Covering the filter basket of a pool cleaner, this piece lets the pump's jet out and passes the pull of the carrying handle to the basket, which may weigh 60 N full of water. It lies on a deck that falls 11 degrees forward and is 254 mm above the floor at the rear axle, the datum (x forward, y left, heights from the floor). The basket's four 2.9 mm screws come up at (200, ±55) and (280, ±35). A horseshoe handle, 179 mm wide inside, turns on 6 mm stubs 184 mm down the slope and 9 mm above it; folded, it lies round the rear and rests on a push-in bumper with a 3 mm stem. Two saddles on the basket, 5.8 mm wide, rise to just under the stubs and keep them from dropping. The pump's duct, 64 mm across, ends at x 105, 257 mm high; a finger guard inside it, with no gap over 8 mm, keeps hands off the propeller. A 12 mm foam float lies underneath the lid. Sun and chlorine act on it, and 4,000 are made yearly.

The lid is seen, handled and left in the sun, so I mould it in ASA, as a dome with a 2.2 mm wall. The curve gives stiffness with little material.

The handle's stubs enter slots in the side walls from below. When the owner lifts, they push up against the closed tops of the slots, 30 N each, and bosses pass the pull to the basket's screws. The stubs lie 18 mm behind the rear two of the four screws, so these take it all, 60 x 98 / 80 = 73.5 N or 37 N each, and the front two bosses are pressed down. The slots need no slides in the mould, since they open downward.

Over the duct the dome rises into a flared outlet with a grille of rings and spokes, 1.8 mm wide, so that little of the jet is blocked. Its openings, up to 16 mm wide, would let a finger through; the guard in the duct stops it. Small slits and holes let air out when the robot sinks; trapped air would spoil its trim. Two ribs inside press on the float and hold it still.

The lid stops 0.2 mm above the deck. The bumper's hole in the rear wall is drilled after moulding.

CAD program (CadQuery, mm):

```python
"""Lid. x and y run from the rear axle, z from the floor."""

import math
import cadquery as cq

FINE_DRAFT = 0.6  # ribs, bosses, bores and teeth
SMALL = 2.9  # thread-forming screws ST2.9
PILOT = 2.3
SIDES = (-1, 1)  # right, left
DECK_Z, DECK_SLOPE = 254, 11
VENT_D = 2.4
LID_CENTRES, CROWN_H, CROWN_R, SHOULDER_R, SHOULDER_ANGLE = (165, 226), 23, 600, 37, 8.2
LID_GAP, LID_WALL = 0.2, 2.2
CORNER_R = 1.2
TONGUE_R, TONGUE_END = 89, 65
TONGUE_TAIL = [(TONGUE_END, 15, 40), (123, TONGUE_R, 85)]
BAIL_PIVOT, BAIL_END_R, BAIL_STUB_D, BAIL_GAP = (184, 9), 8.5, 6, 0.6
BUMPER_H = 6
BUMPER_HOLE = 3
PUMP_X, GRILLE_Z, GRILLE_TILT, GRILLE_RINGS, GRILLE_SPOKES, GRILLE_BAR = 105, 260.5, 7, (9, 21, 32), 8, 1.8
LID_VENTS, LID_HOLES = [(x, s * y) for x, y in ((119, 66), (198, 94)) for s in SIDES], [(91, -36), (91, 36), (297, 0), (311, 0)]
LID_SCREWS = [(x, s * y) for x, y in ((200, 55), (280, 35)) for s in SIDES]
FLOAT_T, FLOAT_RIBS = 12, (220, 260)
DECK = cq.Plane(
    origin=(0, 0, DECK_Z),
    xDir=(math.cos(math.radians(DECK_SLOPE)), 0, -math.sin(math.radians(DECK_SLOPE))),
    normal=(math.sin(math.radians(DECK_SLOPE)), 0, math.cos(math.radians(DECK_SLOPE))),
)


def lean(height, draft=FINE_DRAFT):
    return height * math.tan(math.radians(draft))


def deck_z(x):
    return DECK_Z - x * math.tan(math.radians(DECK_SLOPE))


def outline(corners, inset=0.0, z=0.0, plane=cq.Plane.XY()):
    """A wire through corners (x, y) or (x, y, radius), moved inward by inset, at height z over the plane."""
    points = [cq.Vector(c[0], c[1]) for c in corners]
    sense = math.copysign(1, sum(a.cross(b).z for a, b in zip(points, points[1:] + points[:1])))
    bends = []
    for k, corner in enumerate(corners):
        a = (points[k] - points[k - 1]).normalized()
        b = (points[(k + 1) % len(points)] - points[k]).normalized()
        turn = sense * math.atan2(a.cross(b).z, a.dot(b))
        inward, convex = cq.Vector(-a.y - b.y, a.x + b.x).normalized() * sense, math.copysign(1, turn)
        tip = points[k] + inward * (inset / math.cos(turn / 2)) + cq.Vector(0, 0, z)
        radius = max(corner[2] - inset * convex, 0.3) if len(corner) > 2 and corner[2] else 0
        run = radius * math.tan(abs(turn) / 2)
        bends.append((tip - a * run, tip + inward * (convex * radius * (1 / math.cos(turn / 2) - 1)), tip + b * run))
    edges = []
    for bend, following in zip(bends, bends[1:] + bends[:1]):
        if (bend[0] - bend[2]).Length > 1e-6:
            edges.append(cq.Edge.makeThreePointArc(*bend))
        if (bend[2] - following[0]).Length > 1e-6:
            edges.append(cq.Edge.makeLine(bend[2], following[0]))
    return cq.Wire.assembleEdges(edges).moved(plane.location)


def both(half):
    """The whole outline from its left half."""
    return [(c[0], -c[1], *c[2:]) for c in half] + half[::-1]


def sharp_edges(body):
    """The edges at which a body's faces meet at more than 40 degrees."""

    def angle(edge):
        faces = edge.ancestors(body.val(), "Face").Faces()
        middle = edge.positionAt(0.5)
        return math.degrees(faces[0].normalAt(middle).getAngle(faces[-1].normalAt(middle)))

    return body.edges().filter(lambda edge: angle(edge) > 40)


def turned(corners):
    """A half section (radius, z), revolved about Z."""
    profile = outline(corners, plane=cq.Plane.XZ())
    return cq.Workplane(obj=cq.Solid.revolve(profile, [], 360, cq.Vector(0, 0, 0), cq.Vector(0, 0, 1)))


def boss(length):
    """A screw boss with its mouth at z = 0 and its root at z = length."""
    return turned([(0, 0), (SMALL, 0), (SMALL + lean(length), length), (0, length)])


def pilot(depth):
    """The hole for a thread-forming screw, from z = 0 up, with its lead-in."""
    r = PILOT / 2
    return turned([(0, 0), (r + 0.4, 0), (r, 0.5), (r - lean(depth), depth), (0, depth)])


def rib(x, length, z0, z1, thick):
    """A rib across the lid, with its root at z0 and its tip at z1 below it."""
    slant = 2 * lean(z0 - z1)
    return (
        cq.Workplane(origin=(x, 0, z1))
        .rect(thick, length - slant)
        .workplane(offset=z0 - z1)
        .rect(thick + slant, length)
        .loft(ruled=True)
    )


def gate_land(x, z):
    """A small upright face on a sloping edge, which the gate is cut off at."""
    return cq.Workplane().box(1.5, 10, 1.8, centered=(False, True, False)).translate((x, 0, z))


def dome(depth=0.0):
    """The oval dome that lid and handle share, on the deck and depth under its outside; it runs on below the deck."""

    def at(centre, radius, angle):
        return (centre[0] + radius * math.sin(math.radians(angle)), centre[1] + radius * math.cos(math.radians(angle)))

    crown = (0, CROWN_H - CROWN_R)
    shoulder = at(crown, CROWN_R - SHOULDER_R, SHOULDER_ANGLE)
    top = [at(crown, CROWN_R - depth, SHOULDER_ANGLE * k / 2) for k in range(3)]
    edge = [at(shoulder, SHOULDER_R - depth, a) for a in (SHOULDER_ANGLE, 40, 72)]
    rear, front = LID_CENTRES
    profile = (
        cq.Workplane("YZ", origin=(rear, 0, 0))
        .moveTo(*top[0])
        .threePointArc(top[1], top[2])
        .threePointArc(edge[1], edge[2])
        .lineTo(0, edge[2][1])
        .close()
    )
    end = profile.revolve(180, (0, 0, 0), (0, 1, 0))
    half = end.union(profile.toPending().extrude(front - rear))
    middle = (rear + front) / 2
    whole = half.union(half.rotate((middle, 0, 0), (middle, 0, 1), 180))
    return cq.Workplane(obj=whole.val().moved(DECK.location))


def tongue(inset=0.0, draft=2):
    """The part of the dome that belongs to the lid: its front, and the tongue inside the handle."""
    end = BAIL_PIVOT[0] + BAIL_END_R + BAIL_GAP
    corners = both([*TONGUE_TAIL, (end, TONGUE_R, 0), (end, 130, 0), (360, 130, 0)])
    wires = [outline(corners, inset + lean(z, draft), z, DECK) for z in (-9, 40)]
    return cq.Workplane(obj=cq.Solid.makeLoft(wires, True))


def outlet(depth=0.0):
    """The flared boss that carries the grille."""
    r = GRILLE_RINGS[-1] + 1.8 - depth
    flare = turned([(0, 236), (r + 30, 236), (r + 30, 242.5 - depth), (r + 4.5, 250 - depth, 22 + depth), (r - 1.5, 270), (0, 270)])
    above = (
        cq.Workplane(origin=(PUMP_X, 0, GRILLE_Z - 1.3 * depth))
        .transformed(rotate=(0, -GRILLE_TILT, 0))
        .rect(300, 300)
        .extrude(100)
    )
    bounds = cq.Workplane(origin=(PUMP_X + 14, 0, 220)).circle(58).extrude(60)
    return flare.translate((PUMP_X, 0, 0)).cut(above).intersect(bounds)


def lid_room():
    room = dome(LID_WALL).intersect(tongue(LID_WALL))
    room = sharp_edges(room).filter(lambda edge: DECK.toLocalCoords(edge.positionAt(0.5)).z > 0).fillet(CORNER_R)
    return room.union(outlet(LID_WALL).intersect(tongue(LID_WALL)))


def stub_slot():
    """The slots in the lid's wall that take the handle's stubs from below."""
    x, _, z = DECK.toWorldCoords((BAIL_PIVOT[0], 0, BAIL_PIVOT[1])).toTuple()
    r = BAIL_STUB_D / 2 + 0.15
    return (
        cq.Workplane("XZ")
        .polyline([(x - r - 0.3, z - 20), (x + r + 0.3, z - 20), (x + r, z + r), (x - r, z + r)])
        .close()
        .extrude(TONGUE_R + 1, both=True)
        .edges("|Y and >Z")
        .fillet(r - 0.1)
    )


def lid_seat_z(x):
    return deck_z(x) + 0.4


below_deck = cq.Workplane(DECK).workplane(offset=LID_GAP).rect(900, 700).extrude(-400)
lid = dome().union(outlet()).intersect(tongue()).cut(lid_room()).cut(below_deck).cut(stub_slot())

# the grille's openings
openings = (
    cq.Sketch()
    .circle(GRILLE_RINGS[2] - GRILLE_BAR / 2)
    .circle(GRILLE_RINGS[1] + GRILLE_BAR / 2, mode="s")
    .circle(GRILLE_RINGS[1] - GRILLE_BAR / 2)
    .circle(GRILLE_RINGS[0] + GRILLE_BAR / 2, mode="s")
)
for k in range(GRILLE_SPOKES // 2):
    openings = openings.rect(80, GRILLE_BAR, angle=360 * k / GRILLE_SPOKES, mode="s")
openings = openings.circle(GRILLE_RINGS[0] - GRILLE_BAR / 2)
lid = lid.cut(cq.Workplane(origin=(PUMP_X, 0, GRILLE_Z - 12)).placeSketch(openings).extrude(30))

# air vents
lid = lid.cut(cq.Workplane(origin=(0, 0, 190)).pushPoints(LID_VENTS).rect(1.5, 7).extrude(80))
lid = lid.cut(cq.Workplane(origin=(0, 0, 190)).pushPoints(LID_HOLES).circle(VENT_D / 2).extrude(80))

# on the lid's rear wall, looking at the handle
bumper_hole = (
    cq.Workplane(DECK)
    .transformed(rotate=(0, -88, 0), offset=(TONGUE_END + lean(BUMPER_H, 2), 0, BUMPER_H))
    .circle(BUMPER_HOLE / 2)
    .extrude(LID_WALL + 0.5, both=True)
)
lid = lid.cut(bumper_hole)

rear = lid.vertices("<X").val()
lid = lid.union(gate_land(rear.X - 0.1, rear.Z))

inside = dome(LID_WALL / 2)
screw_boss = boss(30).cut(pilot(13))
for x, y in LID_SCREWS:
    lid = lid.union(screw_boss.translate((x, y, lid_seat_z(x))).intersect(inside))

# two ribs that press into the float
for x in FLOAT_RIBS:
    lid = lid.union(rib(x, 80, deck_z(x) + CROWN_H + 1, deck_z(x) + FLOAT_T - 2, 1.2).intersect(inside))

result = lid
```
